Inside a child's rigid plastic foot shell, on the inner side of the ankle, two metal fastener heads face the skin and need covering. Each head is 10 mm across and stands 2 mm proud of the wall; taking the upper head's centre as datum, the lower one lies 27.2 mm below it, and smooth wall continues for at least 15 mm round both. The cover rests against a sock during half-hour walking sessions, gets damp with sweat, must stay put when the foot slides in, and has to come away when a fastener needs attention; 20 are used a year.

Two hard heads have to disappear under something soft that can be replaced. One piece over both is better than two discs, because it leaves fewer edges for the sock to catch.

I cut it from 4 mm self-adhesive foam sheet. Over the heads, which are 2 mm proud, the sheet keeps its 4 mm and bulges by 2 mm; where the foot presses the bulge level with the foam around it, 2 mm is left over the metal.

The outline is a slot shape, 20 mm wide, with its end centres on the two heads. That leaves a 5 mm border of foam round each 10 mm head to stick to the wall, and the overall length is 47.2 mm. The round ends have no corners to peel, and they stay within the 15 mm of smooth wall. A laser cuts the outline straight from a drawing, so 20 a year need no die. To reach a fastener, the pad is peeled off and a new one stuck on.

CAD program (FreeCAD, mm):

```python
"""Ankle pad."""

import math

import FreeCAD as App
import Part
from FreeCAD import Vector

PAD_T = 4
POST_PAD_W = 20
INNER_SCREW = (3, -27)


def pad_outline():
    """The outline of a self-adhesive liner: the upper head's centre is the origin, and the lower head lies toward -Y."""
    r = POST_PAD_W / 2
    upper_right = Vector(r, 0, 0)
    upper_left = Vector(-r, 0, 0)
    lower_left = Vector(-r, -INNER_SPAN, 0)
    lower_right = Vector(r, -INNER_SPAN, 0)
    outline = Part.Wire([
        Part.Arc(upper_right, Vector(0, r, 0), upper_left).toShape(),
        Part.LineSegment(upper_left, lower_left).toShape(),
        Part.Arc(lower_left, Vector(0, -INNER_SPAN - r, 0), lower_right).toShape(),
        Part.LineSegment(lower_right, upper_right).toShape(),
    ])
    return Part.Face(outline)


INNER_SPAN = math.hypot(*INNER_SCREW)
thickness = PAD_T

pad = pad_outline().extrude(Vector(0, 0, thickness))

result = pad
Part.show(result)
```
